- Job: full-height rear upright at the handle end of a cleanroom cart. It holds up the overhanging upper shelf and the rear of the grip.
- Datum: the floor under the post's vertical axis.
- Foot: a plug with its shoulder at 141 up; its 21.6 mm body rises 37 mm into the post.
- Top: the grip tube, 25 mm outside, 22 mm bore, ends at 117 outboard, 100.5 forward, 1,003.5 up. It runs forward from there. A 40 mm long spigot is centred in the joint.
- Cross tubes, 25 mm, meet the post from inboard at 314 and 779 up. Shelf sides meet it from the front at 279 and 744 up, and a guard rod at 812.
- Load: 300 N down on the grip, 190 mm forward and 117 mm outboard, plus 100 N of shelf load 155 mm forward. Separately, 250 N lengthwise at the floor.
- Wiped with isopropanol and water.
- 300 a year.

The post has to run from the foot to a point that is both outboard and forward, so one continuous tube with two bends avoids a joint in the most loaded upright.

- 304 stainless, 25 x 1.5 mm: it matches the grip tube outside and in the bore, so the butt weld blends flush. Bending is 72,500 N mm forward (300 x 190 + 100 x 155) and 35,100 N mm outboard (300 x 117), together 80,550 / 614 mm³ = 131 MPa, or 250 x 302 / 614 = 123 MPa from the floor, against 205 MPa for welded 304.
- The post is vertical to 860 mm, above the shelf and guard joints. It then leans 43 degrees to reach 117 mm outboard.
- The second bend turns it forward into the grip.
- Both bends have a 45 mm centre-line radius, for one tool on a mandrel bender. About 109 mm of straight remains between them and 55 mm after the last, enough for the clamp and for the spigot's 20 mm.

CAD program (build123d, mm):

```python
"""Handle post. The origin is on the floor under the cart's middle: the post's vertical axis is at x = -400, y = 190.5.
Outboard is -X, forward is -Y."""

from math import radians, tan
from build123d import *

HEIGHT, DEPTH, SPAN = 1016, 406, 800  # SPAN lies between the legs' axes
TUBE, TUBE_BEND = 25, 45
WALL = 1.5
X, Y = SPAN / 2, (DEPTH - TUBE) / 2  # the legs' axes
SEAM_Y = 90  # the blended butt weld between the post and the grip tube
END_TOP = 890
KNEE, LEAN = 878, 43  # where the handle leans out, and by what angle
DISC_T = 6
STEP_T = 12
COLLAR_T = 3
CASTER_H = 120
R = TUBE / 2
PLUG_Z = CASTER_H + STEP_T + DISC_T
TUBE_Z = PLUG_Z + COLLAR_T
GRIP_Z = HEIGHT - R
GRIP_X = -X - (GRIP_Z - KNEE) * tan(radians(LEAN))
SEAMS = [(GRIP_X, SEAM_Y, GRIP_Z), (X, SEAM_Y, END_TOP)]
HANDLE_PATH = [(-X, Y, TUBE_Z), (-X, Y, KNEE), (GRIP_X, Y, GRIP_Z), SEAMS[0]]
path = HANDLE_PATH
d = TUBE
radius = TUBE_BEND
wall = WALL

with BuildPart() as part:
    with BuildLine():
        FilletPolyline(*path, radius=radius)
    with BuildSketch(Plane(path[0], z_dir=Vector(path[1]) - path[0])):
        Circle(d / 2)
        if wall:
            Circle(d / 2 - wall, mode=Mode.SUBTRACT)
    sweep()

result = part.part
```
